- Somebody connecting feeder cables must not reach the live busbars above. This part roofs the cable room, and steadies the three copper bars that come down into it.
- Datum: x from the cubicle's left side, y from the frame's face, z from the underside of a steel rail.
- The room: x 41.5 to 758.5, y 337 to 580. Its left side sheet ends at y 443; from there to the rear post at y 530 it is open as far as the next cubicle's sheet at x -40, both below and above the rail.
- The rail has M5 threads, open downward, at (200, 545) and (600, 545).
- Bars: 60.3 x 9.5, centred at x 285, 400 and 515, y 449.2. They end at z -86 and are in place first.
- Above, a current transformer on the middle bar starts at z 2. Below, the upper lug bolts sit at z -26 with washers 29 across.
- A fault pushes each bar sideways with up to 2.5 kN; the three forces cancel.
- 400 V, indoor. 200 a year.

The washers reach up to z -11.5 and the transformer down to z 2, so only a thin plate under the rail fits. A 6 mm plate leaves 5.5 mm above the washers.

It must insulate and resist the bars' thrust, which glass-polyester laminate does. At 200 a year it is simply routed from plate.

The plate is 709 x 237 mm. It stays 2 to 4 mm inside the room's limits, so it can be lifted in from below without jamming.

The plate alone can't roof the whole room. At the left, between y 443 and 530, it leaves a hole of about 85 x 87 mm beside the next cubicle's sheet. A hand passes through, and live copper begins less than 300 mm away. A wider plate wouldn't pass between the rear posts, so the left side sheet's designer is asked to carry that sheet back by 85 mm, to y 528, over the same height as the right one, z -241 to 794. The longer sheet still goes in from the front, but has to move sideways 200 mm forward of its place, to clear the room's front wall. The plate's edge then lies 4 mm from the sheet, too narrow a slit for a finger. Without that extension nobody may work in the cable room while the busbars are live.

Three windows of 65.5 x 11.5 mm slip over the bar ends. In a fault a bar's square corners meet the window's 2.9 mm corner rounds after about 1.9 mm and bite into them. After 2.6 mm at most its whole edge bears: 2,500 / (6 x 9.5) = 44 MPa. The 49.5 mm of plate between windows carries the thrust from phase to phase, so the two screws only hold the plate up.

CAD program (OpenSCAD, mm):

```openscad
// Tail barrier. Roofs the feeder's cable room against the live bus, and braces the three tails that pass it.

$fn = 96;

WIDTH = 800;
DEPTH = 580;
MIDDLE = WIDTH / 2;
PANEL_T = 1.52;
SCREW_HOLE = 5.5;
POST_W = 40;
POST_D = 50;
REAR_RAIL_Y = DEPTH - POST_D;
INNER_L = POST_W + PANEL_T;
INNER_R = WIDTH - POST_W - PANEL_T;
BREAKER_BACK = 335;
RISER_T = 9.525;
SUPPORT_SLOT = [11.5, 65.5];
POLE_PITCH = 115;
POLE_XS = [for (k = [-1, 0, 1]) MIDDLE + k * POLE_PITCH];
RISER_Y = REAR_RAIL_Y - 76;  // the risers' rear faces
BARRIER_T = 6;
BARRIER_SCREWS = [[200, 545], [600, 545]];
eps = 0.01;

module rounded_rectangle(w, h, r) {
    offset(r = r)
        square([w - 2 * r, h - 2 * r], center = true);
}

// Screwed under a rear rail, it reaches from the room's front wall to its rear; at the left it needs the side sheet carried back to y 528. Here z = 0 is the plate's underside, 6 mm below the brief's datum.
module barrier_plate() {
    difference() {
        translate([INNER_L + 4, BREAKER_BACK + 4, 0])
            cube([INNER_R - INNER_L - 8, DEPTH - BREAKER_BACK - 8, BARRIER_T]);

        translate([0, 0, -eps])
            linear_extrude(BARRIER_T + 2 * eps) {
                for (x = POLE_XS)
                    translate([x, RISER_Y - RISER_T / 2])
                        rounded_rectangle(SUPPORT_SLOT[1], SUPPORT_SLOT[0], r = 2.9);

                for (point = BARRIER_SCREWS)
                    translate(point)
                        circle(d = SCREW_HOLE);
            }
    }
}

barrier_plate();
```
